Between a gearmotor's shaft and an aluminium robot wheel sits a hub, four to a robot and 2,000 a year. It stays in the wheel for good, but must come off the shaft with a hand tool. Axial positions are from the middle of the tread, outboard positive.

- Shaft: 5.98 mm across, ends at +2 mm. A flat, 5.48 mm across from the far side, starts with a shoulder at -10 mm.
- Gearbox boss: ends at -13 mm and must not be rubbed.
- Wheel: bore 10 H7 from -1.5 to +6 mm, with a flat seat round its inboard end.
- Tyre: 95 mm across, inner face at -6.5 mm; the tool has to pass it.
- Loads: 2.5 N m of torque; 35 N along the axle, applied 47.5 mm from the axis.
- Dry indoor air.

Torque settles the material. On a flat 3.3 mm wide and 11 mm long, 2.5 N m gives an edge pressure of about 250 MPa, too near the yield of common aluminium. Free-cutting steel takes it, and turns and taps well.

The body is 16 mm across and starts at -12.5 mm, 0.5 mm clear of the boss. The first 2.5 mm of bore is round; the broached D then stops on the shaft's shoulder, which sets the wheel's position. An 8 mm mouth, 5 mm deep, receives the shaft's end.

The spigot is 10.03 mm across before knurling, and is pressed into the wheel up to the 16 mm shoulder. It must pass on 500 N at its surface.

An M4 thread at -9 mm, opposite the flat, takes a set screw. A 2.5 mm blade passes the tyre by 1.25 mm. At 1.5 N m the screw presses with about 1.9 kN, so friction holds far more than the 35 N. The hub is blackened and oiled, with its bore left bright.

CAD program (CadQuery, mm):

```python
"""Hub. Its knurled spigot is pressed into the wheel; its D bore, for a 6 mm shaft 5.5 over the flat, clocks and drives it."""

import cadquery as cq

TRACK = 230
M4 = 4
SHAFT_D, SHAFT_FLAT, SHAFT_END = 6, 5.5, 21
FLAT_L = 12
BOSS_H = 6
FLAT_AT = SHAFT_FLAT - SHAFT_D / 2
THROUGH = 60  # more than the hub's length, so that the D is cut right through
BRACKET_T = 2
DECK_W = 196
FACE_X = DECK_W / 2 - BRACKET_T  # the gearbox's face, from the robot's middle
WHEEL_W = 13
WEB_T = 3
NOSE_SINK = 0.5
SPIGOT_D, MOUTH_D, MOUTH_DEPTH = 10, 8, 5  # the hub's spigot ends flush with the wheel's boss, at the outboard end of its bore, and the shaft ends in its mouth
SPIGOT_PRESS = 0.03
HUB_D, HUB_CHAMFER, HUB_GAP = 16, 0.5, 0.5  # on the inner side, this far clear of the gearbox's boss
EDGE_BREAK = 0.3
WHEEL_AT = TRACK / 2 - FACE_X
NOSE_END = WHEEL_W / 2 - NOSE_SINK
HUB_END = BOSS_H + HUB_GAP - WHEEL_AT
FLAT_START = SHAFT_END - FLAT_L - WHEEL_AT  # the hub's D stops on the shoulder where the shaft's flat ends
SET_SCREW_Z = -9  # opposite the flat, which it presses home; the 2.5 mm blade of a hex screwdriver passes 1.25 clear of the tyre

spigot = (
    cq.Workplane("XY", origin=(0, 0, HUB_END))
    .circle((SPIGOT_D + SPIGOT_PRESS) / 2)
    .extrude(NOSE_END - HUB_END)
)
d_bore = (
    cq.Workplane("XY")
    .circle(SHAFT_D / 2)
    .extrude(THROUGH, both=True)
    .cut(cq.Workplane("XY").box(SHAFT_D, SHAFT_D, 2 * THROUGH).translate((FLAT_AT + SHAFT_D / 2, 0, 0)))
)
set_screw = cq.Workplane("YZ", origin=(0, 0, SET_SCREW_Z)).circle(M4 / 2).extrude(-HUB_D)

hub = (
    cq.Workplane("XY", origin=(0, 0, HUB_END))
    .circle(HUB_D / 2)
    .extrude(-WEB_T / 2 - HUB_END)
    .faces(">Z")
    .edges()
    .chamfer(HUB_CHAMFER)
    .union(spigot)
    .faces("<Z")
    .workplane(origin=(0, 0, HUB_END))
    .hole(SHAFT_D, FLAT_START - HUB_END)  # the shaft is still round here
    .faces("<Z")
    .edges()
    .chamfer(HUB_CHAMFER)
    .faces(">Z")
    .workplane(origin=(0, 0, NOSE_END))
    .hole(MOUTH_D, MOUTH_DEPTH)
    .faces(">Z")
    .edges()
    .chamfer(EDGE_BREAK)
    .cut(d_bore)
    .cut(set_screw)
)

result = hub
```
